- Holds one wheel of a pool vacuum head in its fork. There are eight per head, or 480,000 a year.
- Datum: the outer face of the first fork arm. The arms are 3.8 mm thick and 28.8 mm over their outer faces, with 6.3 mm holes.
- Between them turns a wheel with a 6.3 mm bore and a hub 16.4 mm long.
- The pin goes in from one side by hand. A ring, 2.4 mm thick with a 5.1 mm bore, is then pressed over its far end and must stay on.
- Load: 70 N across the pin from the wheel, in any direction as the pin may turn.
- Chlorinated water, no grease, no rust.

Steel would rust and would need a separate spring to hold the ring. Acetal slides well on plastic and is springy enough to carry its own snap, so I mould the pin in one piece.

The shank is 6.0 mm, for 0.3 mm of clearance, under a 9.5 mm domed head. The far end is split by a 1.8 mm slot. Its barb is no wider than the shank, so it passes the fork freely; each prong closes 0.45 mm to let the ring past, then opens behind it.

The slot stops 26.5 mm from the head, inside the second arm. Solid shank thus enters that arm, which spares the prongs most of the wheel load.

Two more slots thin the shank for moulding. With 70 N spread over the hub, bending at mid-span stays below 30 MPa even with a slot in its worst position. The pin is moulded lying in the parting, so a blade can form all the slots.

The model, in FreeCAD:

```python
"""Axle pin. Its barb is no wider than its shank, and is oval, so that it passes the retainer when the prongs close."""

import FreeCAD as App
import Part
from FreeCAD import Vector

WALL = 4
WALL_PITCH = 25
FORK_WIDTH = WALL_PITCH + WALL
AXLE_HOLE, PIN_PLAY, END_PLAY = 6.3, 0.3, 0.3
AXLE_HEAD_D, PIN_HEAD, AXLE_TIP, BARB_LAND = 9.5, 2.5, 3.5, 0.6
AXLE_NECK = 4.8
AXLE_PRONG = 9
RETAINER = 2.4
PIN_SLOT = 1.8  # wide enough for the prongs to close by 0.45 each at the barb before their tips meet
CORE_BRIDGE, SHEAR_LAND = 2.5, 4  # solid shank between the slots that core out the pins, and behind the prongs

X = Vector(1, 0, 0)


def pin_head(head_d):
    """A domed head that bears at x = 0."""
    dome_r = PIN_HEAD / 4 + head_d**2 / (4 * PIN_HEAD)
    dome = Part.makeSphere(dome_r, Vector(dome_r - PIN_HEAD, 0, 0))
    # the cylinder starts clear of the dome, which alone shapes the end
    return Part.makeCylinder(head_d / 2, PIN_HEAD + 1, Vector(-PIN_HEAD - 1, 0, 0), X).common(dome)


def slot(mid, length):
    """A slot along x with round ends, through the pin in z."""
    w = PIN_SLOT / 2
    x0, x1 = mid - length / 2, mid + length / 2
    z = -AXLE_HOLE
    a, b = Vector(x0 + w, -w, z), Vector(x1 - w, -w, z)
    c, d = Vector(x1 - w, w, z), Vector(x0 + w, w, z)
    outline = Part.Wire(
        [
            Part.LineSegment(a, b).toShape(),
            Part.Arc(b, Vector(x1, 0, z), c).toShape(),
            Part.LineSegment(c, d).toShape(),
            Part.Arc(d, Vector(x0, 0, z), a).toShape(),
        ]
    )
    return Part.Face(outline).extrude(Vector(0, 0, 2 * AXLE_HOLE))


def pin_slots(tip, prong):
    """The slot between a pin's prongs, and two that core out its shank."""
    start = 0.5
    pitch = (tip - prong - SHEAR_LAND + CORE_BRIDGE - start) / 2
    cores = [slot(start + (pitch - CORE_BRIDGE) / 2 + i * pitch, pitch - CORE_BRIDGE) for i in range(2)]
    return [slot(tip, 2 * prong)] + cores


r, neck = (AXLE_HOLE - PIN_PLAY) / 2, AXLE_NECK / 2
shoulder = FORK_WIDTH + END_PLAY
barb = shoulder + RETAINER + END_PLAY

ellipse = Part.Ellipse(Vector(barb, r + 0.05, 0), Vector(barb, 0, neck + 0.05), Vector(barb, 0, 0))
oval = Part.Face(Part.Wire([ellipse.toShape()])).extrude(Vector(AXLE_TIP, 0, 0))
barb_tip = (
    Part.makeCylinder(r, BARB_LAND, Vector(barb, 0, 0), X)
    .fuse(Part.makeCone(r, r / 2, AXLE_TIP - BARB_LAND, Vector(barb + BARB_LAND, 0, 0), X))
    .common(oval)
)
shank = pin_head(AXLE_HEAD_D).multiFuse(
    [
        Part.makeCylinder(r, shoulder, Vector(0, 0, 0), X),
        Part.makeCylinder(neck, barb - shoulder, Vector(shoulder, 0, 0), X),
    ]
)

result = shank.fuse(barb_tip)
for s in pin_slots(barb + AXLE_TIP, AXLE_PRONG):
    result = result.cut(s)
result = result.removeSplitter()
Part.show(result)
```
